- Rocking lever between a breaker's hand grip and its toggle.
- Datum: its pivot axis, along x; y along the pole, z up toward the grip, mm.
- Rocks on two fixed studs, 4.95 in diameter, one on each side. It swings from +3° to −16.5°.
- On each side it has the gap between x 10.6 and 12.5.
- The grip slides on sideways: its slot takes a plate up to 26.4 wide along y and 1.5 thick, underside at z 49.5. The slot's neck below is 20 wide and ends at the grip's underside, z 48.
- A tension spring with hooks of 2.8 wire hangs from the top at x 0, and pulls down between the sides with up to 270 N.
- Carries a 4 mm cross pin at y −14, z 43.5, riveted flush.
- At −16.5° it stops against a fixed 4 mm pin at y 17.8, z 22.0.
- It can only be fitted from above, after the studs.
- 2,000 a year.

The spring always pulls the yoke down, so its feet can be open forks that drop onto the studs. No axle has to cross the toggle between the legs, and the yoke goes on last.

It is a stirrup of 1.5 mm sheet: two legs with 0.2 mm free on each side, joined by a web at z 49.5. The web widens to 26 mm along y, which makes it the rail for the grip. At the folds the legs are 19 mm wide and pass the slot's neck. Below, an ear for the cross pin widens each leg to 28 mm, and clears the grip's underside by 0.2 mm.

Two 6 mm holes at 9 mm pitch let the hook pass through and round the metal between them. Across them 14 mm of web remain. Taken as a simple beam 23 mm long, 270 N give about 300 MPa, and the folded corners help. But the hook bears on the 3 mm strip between the holes alone. Bent across their 6 mm, with 270 × 6 / 8 = 203 N mm on 1.13 mm³, the strip takes up to 180 MPa more. That makes 480 MPa, still under the roughly 600 MPa at which the hardened part's core yields.

Studs and stop pin rub on bare edges, so the steel is 16MnCr5, case-hardened after laser cutting, folding and reaming. One edge of each leg is shaped to meet the stop pin flat at −16.5°.

CAD program (build123d, mm):

```python
"""Handle yoke."""

import cmath
import math
from build123d import *

HANDLE_PIVOT = (-4.5, 32)
HANDLE_ON = -16.5
CROSSBAR = (-10, 23)
HOOD_W = 14.4
ARM_H = 10
ARM_STOP = 37
TRIPPED_OPEN = 26
AXLE = 4
LINK_T = 1.5
LINK_W = 9
LINK_GAP = 0.2
EYE_PLAY = 0.05
ALLOY_BEND = 2.25
EYE = 5
RIVET_PLAY = 0.1
PEENED = 0.7
JOURNAL = EYE - EYE_PLAY
CRADLE_X, UPPER_X, YOKE_X, FRAME_X = (HOOD_W / 2 + LINK_GAP + k * (LINK_T + LINK_GAP) for k in range(4))  # the inner faces of the plates
CRADLE_PIVOT = (19, 64)
CRADLE_TRIP = 12
CRADLE_TAIL = (1.5, 11)
YOKE_L, YOKE_WEB, YOKE_NECK, YOKE_FORK, RESET_PIN = 49.5, 26, 19, (12, 2.5), (-14, 43.5)
HOOK_HOLE = 6
HOOK_PITCH = 9
ON = (Align.CENTER, Align.CENTER, Align.MIN)
UNDER = (Align.CENTER, Align.CENTER, Align.MAX)
RIGHT = (1, 0, 0)


def bent(points, t, plane=Plane.XY, radius=None):
    """The section of a sheet of thickness t that is bent along a middle line."""
    with BuildSketch(plane) as section:
        with BuildLine():
            FilletPolyline(*points, radius=radius or 1.5 * t)
        trace(line_width=t)
    return section.sketch


def flipped(points):
    """The mirror image of a line of points."""
    return [(-x, y) for x, y in reversed(points)]


def both_sides(points):
    """A line of points on the right, carried on by its mirror image."""
    return [*points, *flipped(points)]


def turned(point, angle, about=(0, 0)):
    """A point (y, z), given from a pivot, after a turn about that pivot."""
    place = complex(*about) + complex(*point) * cmath.rect(1, math.radians(angle))
    return place.real, place.imag


FRAME_PINS = [CRADLE_PIVOT, turned((ARM_STOP, (ARM_H + AXLE) / 2), TRIPPED_OPEN, CROSSBAR),  # the third is the yoke's stop; all are measured from the same origin as HANDLE_PIVOT
              turned((-CRADLE_TAIL[0] - AXLE / 2, -CRADLE_TAIL[1]), -CRADLE_TRIP, CRADLE_PIVOT)]
YOKE_HOLES = [(RESET_PIN, AXLE + RIVET_PLAY)]


def countersunk(plate, holes, *faces):
    """The plate with its holes, each at its (y, z), countersunk for riveted ends in the faces at these x."""
    with BuildPart() as part:
        add(plate)
        for at, d in holes:
            with Locations(*[Pos(x, *at) * Rot(0, math.copysign(90, x), 0) for x in faces]):
                Cone(d / 2, d / 2 + PEENED, PEENED, align=UNDER, mode=Mode.SUBTRACT)
    return part.part


def stirrup(inside, side, holes, bend=LINK_T, seats=(), seat_radius=0, corner=1.5):
    """Two cheeks with the (y, z) outline side, folded from a web that lies beyond the outline's first edge. seats: corners with a radius of their own."""
    start, end = (Vector(0, *corner) for corner in side[:2])
    across_web, x, middle = Plane(start, RIGHT, end - start), inside + LINK_T / 2, bend + LINK_T / 2
    with BuildPart() as part:
        with BuildSketch(Plane.YZ.offset(inside)) as cheek:
            Polygon(*side, align=None)
            for at in side[2:]:
                fillet(cheek.vertices().sort_by_distance(at)[0], seat_radius if at in seats else corner)
            for at, d in holes:
                with Locations(at):
                    Circle(d / 2, mode=Mode.SUBTRACT)
        extrude(amount=LINK_T, dir=RIGHT)
        mirror(about=Plane.YZ)
        extrude(bent(both_sides([(x, -0.2), (x, middle)]), LINK_T, across_web, middle), (end - start).length, dir=across_web.z_dir)
    return part.part


def yoke_blank():
    """The spring seats its forked feet on the two fixed studs. While a welded contact holds the toggle, it also draws the grip back from off to the middle."""
    half, neck, root, (y, z) = LINK_W / 2, YOKE_NECK / 2, YOKE_L - ALLOY_BEND, RESET_PIN
    (wide, prong), seat = YOKE_FORK, JOURNAL / 2
    fork = [(seat + RIVET_PLAY, seat), (seat + RIVET_PLAY, -prong), (wide / 2, -prong)]
    stop, level = turned([pin - pivot for pin, pivot in zip(FRAME_PINS[2], HANDLE_PIVOT)], -HANDLE_ON)
    side = [(neck, root), (-neck, root), (y - half, z + half), (y - half, z - half), (-wide / 2, z - 10), *flipped(fork), *fork,
            *[(stop - AXLE / 2, level + s * 3) for s in (-1, 1)], (neck, z - half)]
    with BuildPart() as yoke:
        add(stirrup(YOKE_X, side, YOKE_HOLES, ALLOY_BEND, both_sides(fork[:1]), seat))
        with Locations((0, 0, YOKE_L)):
            Box(2 * (YOKE_X - ALLOY_BEND - 0.5), YOKE_WEB, LINK_T, align=ON)
            with GridLocations(0, HOOK_PITCH, 1, 2):  # the main spring hooks through both
                Hole(HOOK_HOLE / 2)
    return yoke.part


result = countersunk(yoke_blank(), YOKE_HOLES, -YOKE_X - LINK_T, YOKE_X + LINK_T)
```
